The first wheel after the motor in a small brushless servo runs at up to 8,700 rpm and reverses constantly. Heights are from the deck that its gear turns on.

- Motor pinion: brass, 11 teeth, module 0.3, shifted +0.35, 9.6 mm away; motor torque 12 mN m at stall. The reduction is 53:11.
- Carried by a steel pinion of 12 teeth, module 0.3, shifted +0.35, whose lowest 1.1 mm has its tips turned down to Ø3.8 mm. Full teeth start at 1.1 mm.
- The gear is slid in sideways through a window 1.5 mm high, and the next wheel turns above it from 1.5 mm. It may lift 0.2 mm in use.
- Greased and dry. 3,000 a year.

The load here is small: 12 mN m at the motor pinion's 1.65 mm radius is 7.3 N. On a 0.9 mm face that is 27 MPa before the form factor, some 80 MPa at the root. Aluminium 7075-T6 takes this without hardening, so a thin disc 16.3 mm across never goes through a furnace where it could warp.

At 0.9 mm thick, pushed up against the full teeth of its pinion, the wheel lies 0.2 to 1.1 mm above the deck. It clears the deck below and still has 0.2 mm under the next wheel when it lifts.

The blank is turned, broached and hobbed with 53 teeth, shifted -0.35 to match the motor pinion. The broached hole copies the pinion's shortened teeth, 0.03 mm tight, and centres on the round bottoms of its grooves. A 0.2 mm chamfer on top guides the stub in.

The part in build123d (millimetres):

```python
"""Gear wheel 1. z = 0 is its underside, 0.2 mm above the deck."""

import math
from build123d import *

LEAD_IN = 0.3
MESH_1 = (0.3, 11, 53)
MESH_2 = (0.3, 12, 52)
PRESSURE_ANGLE, SHIFT = 20, 0.35  # pinions are shifted out, wheels in
BACKLASH = {0.3: 0.02, 0.4: 0.01, 0.5: 0.01}  # by module: what each tooth is thinned by, least where the horn feels it
PINION_1 = (3.1, 1.1, 3.8)
WHEEL_1 = (0.9, 3.2)
SERRATION_PRESS, SERRATION_LEAD = 0.03, 0.2
SERRATION_RELIEF = 0.4  # in modules: the lands between the grooves clear the fillets at the roots of the stub
UP = (Align.CENTER, Align.CENTER, Align.MIN)
DOWN = (Align.CENTER, Align.CENTER, Align.MAX)


def lead_in(d, size=LEAD_IN, align=UP):
    """Chamfers the mouth of a hole that runs up from here, or down."""
    radii = (d / 2 + size, d / 2)
    Cone(*(radii if align == UP else radii[::-1]), size, align=align, mode=Mode.SUBTRACT)


def polar(r, angle):
    return r * math.cos(angle), r * math.sin(angle)


def tip_d(module, teeth, shift):
    return module * (teeth + 2 + 2 * shift)


def tooth_flank(module, teeth, shift, thinned, tip):
    """(radius, half the tooth's angle) from the root to the tip of an involute tooth."""
    alpha, pitch_r = math.radians(PRESSURE_ANGLE), module * teeth / 2
    base_r, root_r = pitch_r * math.cos(alpha), pitch_r - module * (1.25 - shift)
    half = (module * (math.pi / 2 + 2 * shift * math.tan(alpha)) - thinned) / (2 * pitch_r) + math.tan(alpha) - alpha
    first, last = (math.sqrt((r / base_r) ** 2 - 1) for r in (max(base_r, root_r), tip / 2))
    rolls = [first + (last - first) * math.sqrt(k / 4) for k in range(5)]
    involute = [(base_r * math.hypot(1, t), half - t + math.atan(t)) for t in rolls]
    return [(root_r, half)] * (root_r < base_r) + involute


def gear_outline(module, teeth, shift):
    """A spur gear with a tooth on +X."""
    flank = tooth_flank(module, teeth, shift, BACKLASH[module], tip_d(module, teeth, shift))
    (root_r, _), (tip_r, _), step = flank[0], flank[-1], 2 * math.pi / teeth
    rising, falling = ([polar(r, side * a) for r, a in flank] for side in (-1, 1))
    with BuildLine() as tooth:
        for points in (rising, falling):
            Spline(points[-5:])
            if len(points) > 5:  # radial under the base circle
                Line(points[:2])
        ThreePointArc(rising[-1], (tip_r, 0), falling[-1])
        ThreePointArc(falling[0], polar(root_r, step / 2), polar(root_r, step - flank[0][1]))
    return Face(Wire([edge.rotate(Axis.Z, 360 * k / teeth) for k in range(teeth) for edge in tooth.edges()]))


def serration_points(mesh, pinion):
    """Corners of the toothed hole that grips a pinion's stub."""
    module, teeth, _ = mesh
    flank = tooth_flank(module, teeth, SHIFT, BACKLASH[module] + SERRATION_PRESS, pinion[2] - SERRATION_PRESS)
    root, base, _, middle, _, tip = flank
    half = [(root[0] + SERRATION_RELIEF * module, root[1]), base, middle, tip]
    tooth = [(r, -a) for r, a in half] + half[::-1]
    return [polar(r, 2 * math.pi * k / teeth + a) for k in range(teeth) for r, a in tooth]


def serration(mesh, pinion):
    """The stub is centred by the round bottoms of the grooves."""
    corners, bottom_r = serration_points(mesh, pinion), (pinion[2] - SERRATION_PRESS) / 2
    with BuildSketch() as hole:
        with BuildLine():
            for k in range(0, len(corners), 8):
                groove = (corners + corners)[k:k + 9]
                Polyline(groove[:4])
                RadiusArc(groove[3], groove[4], -bottom_r)
                Polyline(groove[4:])
        make_face()
    return hole.sketch


with BuildPart() as wheel:
    extrude(gear_outline(MESH_1[0], MESH_1[2], -SHIFT), WHEEL_1[0])
    extrude(serration(MESH_2, PINION_1), WHEEL_1[0], mode=Mode.SUBTRACT)
    with Locations((0, 0, WHEEL_1[0])):
        lead_in(WHEEL_1[1], SERRATION_LEAD, DOWN)

result = wheel.part
```
